The outer half of an artificial thumb fills a silicone sleeve, takes 36 N on its pad and houses the spring that opens the thumb. Its datum is the end face of a metal root, 12 mm wide and 11 mm deep: the pad's load acts 34 mm beyond it, and the sleeve's inside is about 18 mm wide and 24 mm deep there and closes at about 42 mm. Measured from the root's centre line, which lies 5.2 mm from its back edge, the face has a 3.1 mm hole 2.5 mm toward the pad for a 2.9 mm tapping screw that reaches 7.5 mm beyond the face, a 2 mm dowel standing out 3 mm at 3.9 mm to one side and 1 mm to the back, and a cord hole 3.2 mm to the back, behind which a spring of 3.4 mm diameter and 15 mm length needs room, with a 1 mm plunger and a knot that must be reached to change the cord; 100 are made a year.

The sleeve needs a rounded, thumb-shaped core, and the spring needs a deep bore in it. Sintered PA12 gives both without a mould, and is light at the far end of the hand.

The outside follows the sleeve's inner surface, so the silicone lies on it. The inner end is cut flat, to bear on the root; past the root's edge on the pad's side it slants away by up to 2 mm, where the sleeve's last fold ends.

The pad's load bends this joint with 36 × 34 = 1,220 N mm, and opens it on the pad's side. The screw sits toward that side, 7.7 mm from the root's back edge, so it is pulled with about 160 N. It cuts its thread in a 2.3 mm hole, 9 mm deep, drilled after sintering. A 2.1 mm hole beside it takes the dowel, which stops the thumb from twisting on the single screw.

The spring's bore is 3.7 mm wide and 21 mm deep: spring, plunger, and 5 mm for knot and movement. A round window at its end opens on the back, away from the pad, and the cord is changed through it.

The model, in CadQuery:

```python
"""Thumb end. The origin is on the thumb's hinge axis, z runs along the thumb and y toward the pad; the root's end face is z = 28."""

import math
import cadquery as cq

COVER_WALL = 1.5
THUMB_FOLDS = [(-31, -51, 103, -11, 21, 11, 13.2)]
THUMB_END = [(-32, -56, 107.3, -10, 29, 10, 11.4), (-33, -60.5, 112.3, -10, 38, 9.3, 9.8), (-34, -65, 119.5, -10, 45, 9.3, 9.6), (-35, -69.8, 125.5, -10, 45, 9.3, 9.7),
             (-36, -75, 129.6, -10, 42, 8.7, 8.3), (-36.7, -79.5, 132, -10, 38, 7.4, 7), (-37.2, -82.4, 133.7, -10, 36, 5, 4.8), (-37.4, -83.6, 134.5, -10, 36, 2.2, 2.1)]
SPRING_BORE = 3.7
PLUNGER_L = 1
PULLEY_PIN = 2
SWING_AT = (-24, -15.5)
SWING_DRAWN = -10
THUMB_HINGE = (-17, 86)
THUMB_RISE = 42
THUMB_SPRING_FITTED = 15
ROOT_L = 28
THUMB_SCREW_Y = 2.5
THUMB_SPRING_Y = -3.2
THUMB_DOWEL = (3.9, -1)

DRILL_POINT = 0.3  # height of a 118 degree point, in diameters


def drill(at, d, depth):
    """A drilled hole's tool, going up from its mouth; the depth is that of the full diameter."""
    return (
        cq.Workplane("XZ", origin=at)
        .polyline([(0, 0), (d / 2, 0), (d / 2, depth), (0, depth + DRILL_POINT * d)])
        .close()
        .revolve(360, (0, 0), (0, 1))
    )


def oval(a, b, count=16):
    """A closed curve in XY through points of an ellipse with half axes a and b."""
    points = [
        cq.Vector(a * math.cos(math.tau * i / count), b * math.sin(math.tau * i / count), 0)
        for i in range(count)
    ]
    edge = cq.Edge.makeSpline(points, periodic=True, parameters=list(range(count + 1)))
    return cq.Wire.assembleEdges([edge])


def ring(row, inset=0, back=0):
    """A section of the thumb, made smaller by inset and moved back along its normal."""
    x, y, z, turn, rise, a, b = row
    place = (
        cq.Location((x, y, z), (0, 0, turn))
        * cq.Location((0, 0, 0), (90 - rise, 0, 0))
        * cq.Location((0, 0, -back))
    )
    return oval(a - inset, b - inset).moved(place)


def thumb_end_rings(inset):
    """The thumb's last stretch; an inset one ends that much sooner."""
    rows = [*THUMB_FOLDS, *THUMB_END]
    back = [0] * (len(rows) - 4) + [0.15, 0.45, 0.75, 0.97]
    return [ring(r, inset * math.sqrt(1 - f * f), inset * f) for r, f in zip(rows, back)]


SWING_PLACE = cq.Location((*SWING_AT, 0), (0, 0, SWING_DRAWN))
THUMB_PLACE = SWING_PLACE * cq.Location((0, *THUMB_HINGE), (90 - THUMB_RISE, 0, 0))

body = cq.Solid.makeLoft(thumb_end_rings(COVER_WALL)).moved(THUMB_PLACE.inverse)
thumb = cq.Workplane(obj=body).cut(cq.Workplane("XY").rect(40, 40).extrude(ROOT_L))

end = ROOT_L + THUMB_SPRING_FITTED + PLUNGER_L + 5
spring_bore = (
    cq.Workplane("XY", origin=(0, THUMB_SPRING_Y, ROOT_L))
    .circle(SPRING_BORE / 2)
    .extrude(end - ROOT_L)
)
# the return cord is changed through this window
window = (
    cq.Workplane("XZ", origin=(0, THUMB_SPRING_Y + 2, end - 1.7))
    .circle(2.2)
    .extrude(17)
)

result = (
    thumb.cut(spring_bore)
    .cut(window)
    .cut(drill((0, THUMB_SCREW_Y, ROOT_L), 2.3, 9))
    .cut(drill((*THUMB_DOWEL, ROOT_L), PULLEY_PIN + 0.1, 3.5))
)
```
